A steel stop post on a robot's elbow needs a soft skin, so that a slow run into the stop does not bruise the casting that strikes it. The post is 44.05 mm across. From the housing's face, 36 mm of it is exposed, and then comes a head 48 across. The skin goes on from the plain end before the post is pressed in, and the head and face must keep it in place. The casting's flank strikes from the side, 20 mm from the housing's face. In a full overrun the post takes the 150 kN, and the skin may then be spoilt. Expect traces of grease, drips of water and some weld spatter. Each robot has one, so 3,000 a year.

This can be a plain sleeve, since the post's head and the housing already hold it at both ends. It is 36 mm long to fill the gap between them. The 44 mm bore sits snugly on the post without glue.

The outside is 54 mm. The 5 mm wall stands 3 mm proud of the head all round, so the flank meets rubber before steel. The sleeve cushions only light contact; at 150 kN it is squeezed flat and the post does the work.

NBR withstands the grease. The sleeve is pressed and cured in a two-part mould. It has no lips or grooves, so it fits either way round.

CAD program (build123d, mm):

```python
"""Elbow buffer."""

import math
from collections import namedtuple
from build123d import *

Post = namedtuple("Post", "d root head buffer boss")  # a stop post, its depth in the casting, its head, its rubber sleeve and the cast boss round its root
ELBOW_POST = Post(44, 78, 48, 54, 82)
POST_LENGTH = 41
POST_HEAD = 5


def belt(circles):
    """The outline that runs anticlockwise round circles (x, y, radius); a negative radius is a hollow."""
    normals = [math.atan2(b[1] - a[1], b[0] - a[0]) - math.acos((a[2] - b[2]) / math.dist(a[:2], b[:2])) for a, b in zip(circles, circles[1:] + circles[:1])]
    at = lambda c, angle: (c[0] + c[2] * math.cos(angle), c[1] + c[2] * math.sin(angle))
    edges = []
    for k, circle in enumerate(circles):
        come, go = normals[k - 1], normals[k]
        if circle[2]:
            turn = (go - come) % math.tau - (math.tau if circle[2] < 0 else 0)
            edges.append(Edge.make_three_point_arc(at(circle, come), at(circle, come + turn / 2), at(circle, go)))
        edges.append(Edge.make_line(at(circle, go), at(circles[(k + 1) % len(circles)], go)))
    return Face(Wire(edges))


def outline(points):
    """A polygon; a third number rounds that corner."""
    if sum(a[0] * b[1] - a[1] * b[0] for a, b in zip(points, points[1:] + points[:1])) < 0:
        points = points[::-1]
    circles = []
    for k, point in enumerate(points):
        here, radius = Vector(point[:2]), point[2] if len(point) > 2 else 0
        come, go = (here - Vector(points[k - 1][:2])).normalized(), (Vector(points[(k + 1) % len(points)][:2]) - here).normalized()
        if radius:
            here += (go - come).normalized() * radius / math.cos(math.radians(come.get_angle(go)) / 2)
        circles.append((here.X, here.Y, math.copysign(radius, come.cross(go).Z)))
    return belt(circles)


def spun(plane, profile, mode=Mode.ADD):
    """A profile (radius, height) revolved about the plane's normal."""
    revolve(plane.location * (Plane.XZ * outline(profile)), Axis(plane.origin, plane.z_dir), mode=mode)


def tube(plane, bore, diameter, low, high, mode=Mode.ADD):
    spun(plane, [(bore / 2, low), (diameter / 2, low), (diameter / 2, high), (bore / 2, high)], mode)


size = ELBOW_POST

with BuildPart() as buffer:
    tube(Plane.XY, size.d, size.buffer, 0, POST_LENGTH - POST_HEAD)

result = buffer.part
```
